- Holds a 25 mm hinge pin in its frame plate, so that it neither slides out nor turns.
- Datum: the pin's axis, on the plate's outer face.
- One side of the pin has a slot 4.5 mm wide, which begins 0.25 mm below the plate's face. Its floor is a flat 8.5 mm from the axis.
- The frame plate offers two M6 threads, 28 mm apart and 24 mm from the axis, on the slot's side.
- Bush friction tries to turn the pin with up to 11 N m.
- It must come off with a hand tool when a wheel carrier is serviced.
- Needed: 3,000 a year, for a dry, dusty warehouse.

A flat plate that lies on the frame and reaches into the slot does both jobs. At 4 mm thick it leaves 0.5 mm of play in the slot. Its straight edge stands 8.7 mm from the pin's axis, 0.2 mm off the flat, so it slips in easily and still catches the pin after a slight turn.

The pin's flat is about 18 mm wide. Turning with 11 N m, its corner pushes the plate with 11 / 0.009 = 1.2 kN, which two clamped M6 screws hold by friction.

The outline is 48 x 25 mm with 3 mm corners, which leaves about 10 mm from each hole's centre to the outer edges. The holes are 6.6 mm. I laser-cut it from S355, tumble off the burrs and zinc-plate it; it needs no bend or machining.

The model, in FreeCAD:

```python
"""Keeper."""

import FreeCAD as App
import Part
from FreeCAD import Vector

PIN_FLAT = 8.5
KEEPER_T = 4
KEEPER_OFFSET = 24
KEEPER_PITCH = 28
CLEAR_HOLE = {3: 3.4, 4: 4.5, 5: 5.5, 6: 6.6, 8: 9, 10: 11}
SIDES = (1, -1)  # right, left


def holes(points, d, depth):
    """Round holes as cylinders of their own, to be added or cut."""
    return [Part.makeCylinder(d / 2, depth, Vector(x, y, 0)) for x, y in points]


KEEPER_HOLES = [(s * KEEPER_PITCH / 2, -KEEPER_OFFSET) for s in SIDES]

width = KEEPER_PITCH + 20
keeper = Part.makeBox(width, 25, KEEPER_T, Vector(-width / 2, -PIN_FLAT - 0.2 - 25, 0))
corners = [
    e
    for e in keeper.Edges
    if e.BoundBox.ZLength > KEEPER_T / 2
]
keeper = keeper.makeFillet(3, corners)
keeper = keeper.cut(holes(KEEPER_HOLES, CLEAR_HOLE[6], KEEPER_T))

result = keeper
Part.show(result)
```
